- Where a robot's wrist joint turns, a rubber ring on the moving side closes the gap to the aluminium housing. This part lies between them, so that the rubber doesn't rub on the housing.
- Gap between the housing's end and the rubber ring's edge: 1.2 mm. The rubber's lip reaches 0.35 mm into it and touches between 71.6 and 73.1 mm diameter.
- The housing's end face runs from 70.8 to 74.6 mm diameter.
- The turning flange inside is 67.6 mm across.
- Motion: up to 30 rpm, ±360°, dry.
- Dust and splashes, IP54; 12,000 a year.

The part has to slide dry against rubber and aluminium for years, at only π x 0.0746 x 0.5 = 0.12 m/s. Acetal does that without grease and hardly takes up water.

A plain flat ring is enough. At 1 mm thick it leaves 0.2 mm of the gap, so the rubber's 0.35 mm lip is pressed in by 0.15 mm: enough to keep touching, with little drag. The outside is 74.6 mm, level with the housing's end. The 68.2 mm bore clears the flange by 0.3 mm all round and centres the ring loosely.

It isn't fastened. The lip holds it against the housing, and it may turn with either side. At this number it is injection moulded, and its even section helps it to stay flat.

The part in FreeCAD (millimetres):

```python
"""Small wear ring."""

import FreeCAD as App
import Part
from FreeCAD import Vector

end_r = 37.3  # the barrel's chamfered output end
WEAR_RING_T = 1
SPIGOT_R = 32.5


def ring(inner_r, outer_r, z0, z1):
    base = Vector(0, 0, z0)
    outer = Part.makeCylinder(outer_r, z1 - z0, base)
    return outer.cut(Part.makeCylinder(inner_r, z1 - z0, base))


flange_rim = SPIGOT_R + 1.3

result = ring(flange_rim + 0.3, end_r, 0, WEAR_RING_T)
Part.show(result)
```
